Design the piece that joins a flat steel rotor to a round bearing at each end of a combat robot's weapon; with two per robot, four are needed a year. The bearing's bore is 30 mm and its inner ring is 7 mm wide and 33.2 mm across; the outer ring begins at 38.8 mm and stands still. Taking the ring's inboard face as zero and outward as positive, the rotor ends in a tang 12 × 9.5 mm with square edges, which reaches 5.5 mm and has an M4 thread in its end. At one end of the rotor the tang's 12 mm width flares into a shoulder at −2 mm with a 2 mm radius on each side. A spacer with a 30.2 mm bore covers the 2 mm inboard of the ring. Screwed up, the joint must also pull the ring inward, because it ties the bearing's support to the rotor. A fixed cover leaves room out to 15 mm. A hit puts 4.6 kN across the joint for 1 ms, at up to 14,800 rpm.

Round outside and flat inside suggests a turned plug with a milled slot. 7075-T6 carries the load easily: on the tang's wide side, where the corner reliefs leave 6.6 mm of contact, 4,600 N / (6.6 × 5.7 mm) = 122 MPa.

The journal is 30.01 mm across for a light press in the ring. It runs 1 mm past the ring's inner face, which centres the spacer. At the outer end a flange, 33 mm across and 1.2 mm thick, catches the inner ring only and stays clear of the outer one. The M4 screw passes through the 2.4 mm floor of the slot and draws the flange against the ring. For that, the floor must not meet the tang first: it lies 6.8 − 1 = 5.8 mm from the ring's inboard face, 0.3 mm beyond the tang. A slot 6.5 mm deep would end just where the tang does, with no gap to take up, and a ring 0.1 mm narrow would stay loose by that much.

The slot is 12.05 × 9.55 mm and 6.8 mm deep, a slip fit with a 0.8 mm lead-in, which also clears the radius at the tang's root. A cutter can't leave square corners, so four 4 mm reliefs free the tang's edges. Six 5.5 mm holes take out metal that carries little. Journal and flange are turned in one chucking, so that they run true.

The part in CadQuery (millimetres):

```python
"""Beater hub. Adapts the flat tang to the bearing's bore; z = 0 is the slot's mouth, and a screw through its floor draws the hub onto the tang."""

import cadquery as cq

UP_Y = 83.5
UP_T = 6.35
UP_OUT_Y = UP_Y + UP_T
BEATER_T = 9.5
BEARING_BORE = 30
BEARING_W = 7
JOURNAL_D = BEARING_BORE + 0.01
SEAT_LEAD_IN = 0.3
SHOULDER_T = 1.2
SHOULDER_D = 33
SPACER_PILOT = 1
BEARING_Y = UP_OUT_Y - BEARING_W
HUB_Y = BEARING_Y - SPACER_PILOT
HUB_END_Y = UP_OUT_Y + SHOULDER_T
TANG_W = 12
TANG_END_Y = 88.35
TANG_GAP = 0.3  # from the tang's end to the slot's floor, so that the flange grips the ring first
TANG_THREAD = 4
SLOT_L, SLOT_W, SLOT_LEAD_IN = TANG_W + 0.05, BEATER_T + 0.05, 0.8  # the hub's slot, a slip fit
RELIEF_D, HUB_HOLES, HUB_HOLE_D, HUB_HOLE_R = 4, 6, 5.5, 10.8  # its corner reliefs; lightening holes
CLEAR = {2.5: 2.9, 3: 3.4, 4: 4.5, 5: 5.5}


def half_section(*points):
    """The section of a round piece, from (radius, z) corners."""
    return cq.Workplane("XZ").polyline(points).close()


def slot_mouth(length, width, corner_r, lead_in):
    """The two sections of the chamfer at which a tab or tang enters its slot, upward from z = 0."""
    sections = []
    for z, flare in ((0, lead_in), (lead_in, 0)):
        mouth = cq.Sketch().rect(length + 2 * flare, width + 2 * flare).vertices().fillet(corner_r + flare).reset()
        sections.append(mouth.moved(cq.Location(cq.Vector(0, 0, z))))
    return sections


def relief_centres():
    """Drilled reliefs that free the slot's corners for the square tang."""
    inset = RELIEF_D / 4
    return [(i * (SLOT_L / 2 - inset), j * (SLOT_W / 2 - inset)) for i, j in ((1, 1), (-1, 1), (-1, -1), (1, -1))]


journal, length, r, hole = UP_OUT_Y - HUB_Y, HUB_END_Y - HUB_Y, JOURNAL_D / 2, CLEAR[TANG_THREAD] / 2
slot_depth = TANG_END_Y + TANG_GAP - HUB_Y

hub = half_section((hole, 0), (r - SEAT_LEAD_IN, 0), (r, SEAT_LEAD_IN), (r, journal), (SHOULDER_D / 2, journal), (SHOULDER_D / 2, length),
                   (hole, length)).revolve(360, (0, 0, 0), (0, 1, 0))

slot = cq.Workplane("XY").rect(SLOT_L, SLOT_W).extrude(slot_depth)
reliefs = cq.Workplane("XY").pushPoints(relief_centres()).circle(RELIEF_D / 2).extrude(slot_depth)
hub = hub.cut(slot.union(reliefs))

mouth = cq.Workplane("XY").placeSketch(*slot_mouth(SLOT_L, SLOT_W, RELIEF_D / 4, SLOT_LEAD_IN)).loft()
hub = hub.cut(mouth)

holes = cq.Workplane("XY").polarArray(HUB_HOLE_R, 0, 360, HUB_HOLES).circle(HUB_HOLE_D / 2).extrude(length)
hub = hub.cut(holes)

result = hub
```
